A robot's hollow mast has a way through it just above the deck. Its sides and top must be lined, so that nobody reaches the leads inside. Two pieces do this, one for each half. Datum: floor under the drive axle's middle, y to the rear.

- The clear way is 60 mm wide at z = 305 and 42 mm at its top, z = 512, with 6 mm radii in the upper corners.
- The mast's front face is at y = -312 and its rear face at y = -250.
- The front skin is 1.5 mm aluminium; the lining is joined to the edge of its opening, which is 1.6 mm larger all round than the clear way.
- The rear plate is removable and must not be joined to the lining, which passes through its opening; that is 2 mm larger all round than the clear way.
- Steel tubes inside the mast begin at x = ±35.
- Visible, no load but knocks.
- 200 pieces a year.

One strip bent twice would make the whole lining, but its 207 mm legs would stand only 42 mm apart at the top and close round the press brake's punch. Split at the middle of the top, each half has one bend and stays open.

I use 1.5 mm 5052 aluminium, the thickness of the front skin, so both edges melt evenly when they are welded. With its outer face 1.5 mm outside the clear way, the lining enters the skin's opening with 0.1 mm to spare. At the foot it stays 3.5 mm clear of the tubes.

The inside radius is the 6 mm asked for, and the bend is about 87.5 degrees, because the side leans inward. The piece is 62 mm deep, flush with the mast front and rear. As both edges are alike, the same part turned round makes the other half.

The model, in FreeCAD:

```python
"""Opening liner. Half of the lining of the mast's opening; the other half is the same, turned round.

x and z are the brief's; y = 0 is the middle of the mast's depth, at the brief's y = -281.
"""

import FreeCAD as App
import Part
from FreeCAD import Vector

WIDTH = 485
DECK_Z = 305
MAST_FRONT = -312
MAST_BACK = -250
MAST_SKIN = 1.5
MAST_LOW = DECK_Z
MAST_HIGH = 1110
OPENING_X, OPENING_TOP_X, OPENING_Z, OPENING_R = 30, 21, 512, 6


def opening(grow, depth):
    """The way through the mast, as seen from the front."""
    lean = (OPENING_X - OPENING_TOP_X) / (OPENING_Z - DECK_Z)
    low, top = OPENING_X + grow + lean, OPENING_TOP_X + grow - lean * grow
    y = -depth / 2
    outline = Part.makePolygon([
        Vector(-low, y, DECK_Z - 1),
        Vector(low, y, DECK_Z - 1),
        Vector(top, y, OPENING_Z + grow),
        Vector(-top, y, OPENING_Z + grow),
        Vector(-low, y, DECK_Z - 1),
    ])
    solid = Part.Face(outline).extrude(Vector(0, depth, 0))
    # the two top corners, running through the depth
    corners = [e for e in solid.Edges
               if e.CenterOfMass.z > OPENING_Z - 1 and abs(e.CenterOfMass.x) > 1]
    return solid.makeFillet(OPENING_R + grow, corners)


mast_depth = MAST_BACK - MAST_FRONT
liner = opening(MAST_SKIN, mast_depth).cut(opening(0, 2 * mast_depth))
half = Part.makeBox(WIDTH - 0.05, 2 * WIDTH, MAST_HIGH - MAST_LOW, Vector(0.05, -WIDTH, MAST_LOW))

result = liner.common(half)
Part.show(result)
```
